An oven door lifts off with its hinge arms. Each arm needs a small lock with two positions, turned by hand. Datum: its pivot, a 3 mm rivet through the 4 mm arm.

- **Upright, door in use:** the arm passes a slot whose front face is 5.2 behind the pivot. The slot is 10.5 wide, with its top 12.7 up in the first 1 mm of depth and 12 up in the next 2. The arm must not rise by 4 mm, or it unhooks.
- **Swung 39 degrees forward, door coming off:** a 2 mm link lies on each side of the arm, 2.4 to 4.4 from its mid-plane. With the door 30 degrees from shut, each link's tooth has its corner 9.1 in front of the pivot and 10.5 up. The lock must stop both, against an estimated 1,300 N in all.
- It must stay where it is put. Spring washers, 0.6 thick when pressed, go on both sides of the arm.
- Kitchen grease and warmth. 80,000 a year.

Both links have to be stopped at once, so the lock is a U that straddles the arm, with one cheek in the plane of each link. A bridge across the top makes the cheeks turn together and gives the finger something to push.

The cheeks are 2 mm thick and 5.2 apart, which is the arm plus two pressed washers; their friction holds either position. Outside it is 9.2 wide and enters the 10.5 slot.

Upright, a nose on each cheek reaches 8 mm back, under the slot's top. The arm can rise only about 0.4 mm, far short of the 4 that would free it. Swung forward, a flat shoulder 13.5 from the pivot meets each tooth. The rivet then carries 1,300 N over two sections: 1,300 / 14.1 = 92 MPa.

S235 is enough. It is blanked, folded on the multi-slide, tumbled for the fingers' sake and zinc plated.

CAD program (CadQuery, mm):

```python
"""Hinge lock. Upright, its nose lies under the top of the frame's slot and keeps the arm in. Swung on to the links, its shoulders meet their teeth
when the door is 30 degrees from shut: that holds the spring, and the door lifts off with its arms."""

import cadquery as cq

ARM_T = 4
LOCK_RIVET = 3
LOCK_T = 2
WAVE_GAP = 0.6
LOCK_W = ARM_T + 2 * (WAVE_GAP + LOCK_T)

half = LOCK_W / 2
bend = 1.6  # inside radius
top = 17.5
cheek = [(-4.7, -4.7), (4.7, -4.7), (4.7, 2.7), (8, 6), (8, 10.5), (5, 12.4), (5, 18), (0.3, 18), (0.3, 13.5), (-3.5, 13.5), (-3.5, 4.5), (-4.7, 2)]


def block(width, height, r):
    """A block from z = -5 up to height, its two upper edges rounded."""
    return (
        cq.Workplane("XZ", origin=(0, 8, 0))
        .center(0, (height - 5) / 2)
        .rect(width, height + 5)
        .extrude(13)
        .edges("|Y and >Z")
        .fillet(r)
    )


# bent sheet, open at the bottom
channel = block(LOCK_W, top, bend + LOCK_T).cut(block(LOCK_W - 2 * LOCK_T, top - LOCK_T, bend))

side = cq.Workplane("YZ").polyline(cheek).close().extrude(half, both=True).edges("|X and <Z").fillet(4.6)
rivet_hole = cq.Workplane("YZ").circle((LOCK_RIVET + 0.1) / 2).extrude(half, both=True)

lock = channel.intersect(side).cut(rivet_hole)

result = lock
```
